- Function: guide a sliding battery holder on a robot's deck, keep it down when the robot is carried or turned over, and hold loose wiring off the cells.
- Datum: the deck's top face, on the holder's centreline. The holder slides through this part.
- Holder with cells: 62 mm wide, 15.5 mm high, about 110 g.
- Deck: 3 mm acrylic with two slots, 4.4 mm across the holder's width and 3.4 mm along its travel, centred 34.5 mm either side.
- Above: a circuit board's solder ends, 23.7 mm up. Leads of 1.1 mm and a ten-way ribbon cable, 1.2 mm thick, cross between them and this part.
- Load: a knock of 5 g with the robot upside down, 5.5 N spread over the cells.
- Indoor use; 100 needed a year.

An arch in one plane guides on three sides and can be cut flat, so this is 3 mm acrylic from the laser, cemented into the deck like a small gate.

The opening is 63 x 16.2 mm. That leaves 0.5 mm at each side of the holder and 0.7 mm over the cells, so it slides freely but can't lift far. Each leg is 6 mm wide and ends in a 4 mm tab for its slot.

The crossbar is 3 mm high, which puts the top 19.2 mm above the deck. The leads and the ribbon cross over it, in the 4.5 mm that stay free below the solder ends.

That bar is the weak section. Taken as freely supported, 5.5 N over 63 mm gives 5.5 x 63 / 8 = 43 N mm on 4.5 mm³, about 10 MPa, which acrylic stands for a short knock. The opening's upper corners have a 1.5 mm radius against cracks, and the outer ones 4 mm so that wires don't snag.

The part in FreeCAD (millimetres):

```python
"""Holder hoop. Guides the cell holder, keeps it down, and keeps the wiring off the cells.
Drawn flat: x runs across the holder from its centreline, y up from the deck's top face, z along the travel."""

import FreeCAD as App
import Part
from FreeCAD import Vector

SHEET = 3
TAB_LEAD = 0.5
NOSE_R = 4
WINDOW_R = 1.5
HOOP_OPENING = (63, 16.2)
HOOP_LEG = 6
HOOP_TAB = 4
HOOP_LEGS = [side * (HOOP_OPENING[0] + HOOP_LEG) / 2 for side in (-1, 1)]


def tab_outline(width):
    """A tab that stands one sheet high on the x axis, with lead-in chamfers."""
    x = width / 2
    points = [
        Vector(-x, 0, 0),
        Vector(x, 0, 0),
        Vector(x, SHEET - TAB_LEAD, 0),
        Vector(x - TAB_LEAD, SHEET, 0),
        Vector(-x + TAB_LEAD, SHEET, 0),
        Vector(-x, SHEET - TAB_LEAD, 0),
    ]
    return Part.Face(Part.makePolygon(points + points[:1]))


def upright_edges(shape):
    return [e for e in shape.Edges if abs(e.BoundBox.ZLength - SHEET) < 0.01]


width, height = HOOP_OPENING
tab = tab_outline(HOOP_TAB).extrude(Vector(0, 0, SHEET))
tab.rotate(Vector(0, 0, 0), Vector(0, 0, 1), 180)

hoop = Part.makeBox(width + 2 * HOOP_LEG, height + SHEET, SHEET, Vector(-width / 2 - HOOP_LEG, 0, 0))
hoop = hoop.makeFillet(NOSE_R, [e for e in upright_edges(hoop) if e.CenterOfMass.y > height])

window = Part.makeBox(width, 2 * height, SHEET, Vector(-width / 2, -height, 0))
window = window.makeFillet(WINDOW_R, upright_edges(window))
hoop = hoop.cut(window)

hoop = hoop.multiFuse([tab.translated(Vector(x, 0, 0)) for x in HOOP_LEGS])

result = hoop.removeSplitter()
Part.show(result)
```
